- Carries the supply terminals inside a charging post and joins the earth conductor to the metal shell.
- Datum: the shell's ledge faces, centre line; x right, y up, z to the front.
- Ledges: from x = ±46 to the wall at ±65.7; M4 threads at (±52, 15) and (±52, 232). Behind the shroud's screws they have pockets, 7.5 mm across and 3 mm deep, for the screws' tips.
- Terminal block: M4 screws from the front at (-37, 88.5), (9.4, 69), (37, 97).
- Earth stud: M5 at (-23.9, 99.9).
- Sliding shroud: M3 shoulder screws at (±57, 100) and (±57, 150). Its 5 mm nub catches at (0, 134) and (0, 204).
- Two mast screws at (±25, 228) are driven from the front after this part is in.
- Three supply wires, side by side over 22 mm, rise past y = 0 at x = -17, z = 19; guide them without chafing.
- No hand reaches behind it.
- Condensation; hand forces only.
- 4,000 a year.

Everything is fastened from the front, so the plate must hold its own threads. It is 2 mm galvanised DX51D, laser-cut with one fold. Steel takes clinched M4 nuts for the block and the pressed earth stud. The shroud's M3 screws are tapped straight into it, with four turns of thread.

The plate is 127 mm wide, which leaves 2.2 mm to the shell's wall on each side. A notch 80 mm wide, from y = 214 up, opens the way to the mast screws and leaves a horn on each side for the upper ledge screws.

At the foot a shelf folds forward to 28 mm from the plate's front face. Its 34 × 13 slot takes a rubber grommet, which guides the wires to the clamps.

Two 5.2 mm holes, 70 mm apart, hold the shroud's nub in its lower and upper positions.

CAD program (build123d, mm):

```python
"""Power plate. x and y are the brief's; z = 0 is the plate's front face, 2 in front of the ledge faces."""

from build123d import *

SIDES = (1, -1)
DRAFT = 1
CLINCH_HOLE = {4: 5.4, 5: 6.4}
CLEAR = {2.9: 3.2, 3.5: 4, 4: 4.5, 4.2: 4.6, 5: 5.5, 6: 6.6}
PLATE_HALF = 63.5
PLATE_FOOT = 7
PLATE_H = 240
PLATE_T = 2
PLATE_R = 3
PLATE_NOTCH = (-40, 40, 214, PLATE_H + 10)  # way to the upper mast screws
PLATE_SCREWS = [(s * 52, y) for y in (15, 232) for s in SIDES]
WIRE_SHELF_X, WIRE_SHELF_L, WIRE_Z = (-41, 7), 28, 17  # the shelf that guides the supply wires
WIRE_SLOT_X, WIRE_SLOT = -17, (34, 13)
SHROUD_Y = 22
SHROUD_H = 88
SHROUD_TRAVEL = 70
SHROUD_SCREWS = [(s * 57, y) for y in (100, 150) for s in SIDES]  # further apart than the shroud is deep, so that it doesn't cock
SHROUD_NUB = 24
SHROUD_CATCH_D = 5.2
SHROUD_CATCHES = [(0, SHROUD_Y + SHROUD_H + SHROUD_NUB + up) for up in (0, SHROUD_TRAVEL)]
BLOCK_X = -22
BLOCK_Y = 40
BUS_Y = 33
BUS_R = 25
BLOCK_SCREWS = [(-37, 48.5), (9.4, 29), (37, 57)]
EARTH_EAR = Pos(BLOCK_X + BUS_R, BUS_Y) * Rot(0, 0, 135)
EARTH_REACH = 38
EARTH_STUD = tuple((Pos(0, BLOCK_Y) * EARTH_EAR * Pos(EARTH_REACH, 0)).position)[:2]


def shifted(places, dx, dy):
    return [(x + dx, y + dy) for x, y in places]


def rounds(places, z0, z1, d, mode=Mode.ADD):
    with Locations(*[(p if isinstance(p, Location) else Pos(*p)) * Pos(0, 0, (z0 + z1) / 2) for p in places]):
        Cylinder(d / 2, abs(z1 - z0), mode=mode)


def holes(places, z0, z1, d):
    rounds(places, z0, z1, d, Mode.SUBTRACT)


def rect(x0, x1, y0, y1, r=0):
    with BuildSketch() as sketch:
        with Locations(((x0 + x1) / 2, (y0 + y1) / 2)):
            Rectangle(abs(x1 - x0), abs(y1 - y0))
        if r:
            fillet(sketch.vertices(), r)
    return sketch.sketch


def drawn(sketch, root, tip, draft=DRAFT, mode=Mode.ADD, on=Plane.XY):
    """Extrudes a sketch from root to tip, narrowing toward the tip."""
    plane = on.offset(root)
    extrude(plane * sketch, abs(tip - root), dir=plane.z_dir * (1 if tip > root else -1), taper=draft, mode=mode)


def strip(points, t, r):
    """Section of bent sheet along its middle line; r is the inside radius."""
    with BuildSketch() as sketch:
        with BuildLine():
            FilletPolyline(*points, radius=r + t / 2)
        trace(line_width=t)
    return sketch.sketch


t, foot = PLATE_T, PLATE_FOOT
with BuildPart() as plate:
    drawn(rect(-PLATE_HALF, PLATE_HALF, foot, PLATE_H, PLATE_R), 0, -t, 0)
    drawn(rect(*PLATE_NOTCH, PLATE_R), 0, -t, 0, Mode.SUBTRACT)
    drawn(strip([(foot, -t / 2), (t / 2, -t / 2), (t / 2, WIRE_SHELF_L)], t, t), *WIRE_SHELF_X, 0, on=Plane.YZ)
    with BuildSketch(Plane.XZ):
        with Locations((WIRE_SLOT_X, WIRE_Z)):
            SlotOverall(*WIRE_SLOT)
    extrude(amount=-t, mode=Mode.SUBTRACT)
    holes(PLATE_SCREWS, 0, -t, CLEAR[4])
    holes(shifted(BLOCK_SCREWS, 0, BLOCK_Y), 0, -t, CLINCH_HOLE[4])
    holes(SHROUD_SCREWS, 0, -t, 3)  # tapped; the screws' shoulders seat on the plate
    holes([EARTH_STUD], 0, -t, 5)
    holes(SHROUD_CATCHES, 0, -t, SHROUD_CATCH_D)  # the tab catches here

result = plate.part
```
